An operator's valve box is mounted on the side of a manipulator's forearm, on two supports.

- Forearm: a steel tube with a flat side 80 mm deep; that side lies 20 mm from the forearm's mid-plane. Corner radii take 6 mm at each edge.
- Box: a 6 mm steel back plate. At each support it has two holes for M5 × 16 screws, 44 mm apart across the forearm. The two pairs are 220 mm apart.
- A moving rod, 27 mm thick, runs in the forearm's mid-plane and swings in toward the box's edge. At least 25 mm must stay between rod and back plate so that no finger is crushed.
- Load: a 5 kg box and a 200 N push.
- Quantity: 120 a year.

The finger gap sets the height. The rod reaches 13.5 mm from the mid-plane and the forearm's side lies at 20 mm. A support 20 mm high puts the back plate at 40 mm, which leaves 26.5 mm. A 16 mm bar would leave only 22.5 mm.

Square bar of 20 mm is therefore sawn to length and welded on, with no other shaping. S235 is ample for a 5 kg box and a 200 N push.

The length is 60 mm. It fits on the 68 mm of flat between the tube's corners, with room for a weld at each end, and leaves 8 mm of bar beyond each screw's axis, or 5.5 mm beyond its thread.

The M5 threads are 12 mm deep. The screws enter by 10 mm, and the holes stay blind, so they don't open toward the weld. They are tapped in a jig after welding, which keeps both pairs in line with the box.

The part in CadQuery (millimetres):

```python
"""Box bar. Z = 0 carries the box's back plate; the face at Z = -20 is welded to the forearm."""

from math import radians, tan
import cadquery as cq

PITCH = {4: 0.7, 5: 0.8, 6: 1, 8: 1.25, 10: 1.5, 12: 1.75, 14: 2, 16: 2, 20: 2.5}
CORE = {4: 3.3, 5: 4.2, 6: 5, 8: 6.8, 10: 8.5, 12: 10.2, 14: 12, 16: 14, 20: 17.5}
G18, G14, G38, G12 = 9.73, 13.16, 16.66, 20.96  # ISO 228 pipe threads G1/8, G1/4, G3/8, G1/2
PITCH |= {G18: 0.907, G14: 1.337, G38: 1.337, G12: 1.814}
CORE |= {G14: 11.8, G38: 15.5, G12: 19}
BOX_SCREW = 5
POST_TAP = 12
BAR = 20
BAR_L = 60
BAR_HOLES = (-22, 22)


def tapped(d, depth):
    core = CORE[d] / 2
    drilled = depth + 2 * PITCH[d]
    return (
        cq.Workplane("XZ")
        .polyline([
            (0, 0),
            (d / 2, 0),
            (d / 2, -depth),
            (core, -depth),
            (core, -drilled),
            (0, -drilled - core / tan(radians(59))),
        ])
        .close()
        .revolve(360, (0, 0), (0, 1))
    )


length = BAR_L
holes = BAR_HOLES

bar = cq.Workplane("XY").box(BAR, length, BAR).translate((0, 0, -BAR / 2))
for y in holes:
    bar = bar.cut(tapped(BOX_SCREW, POST_TAP).translate((0, y, 0)))

result = bar
```
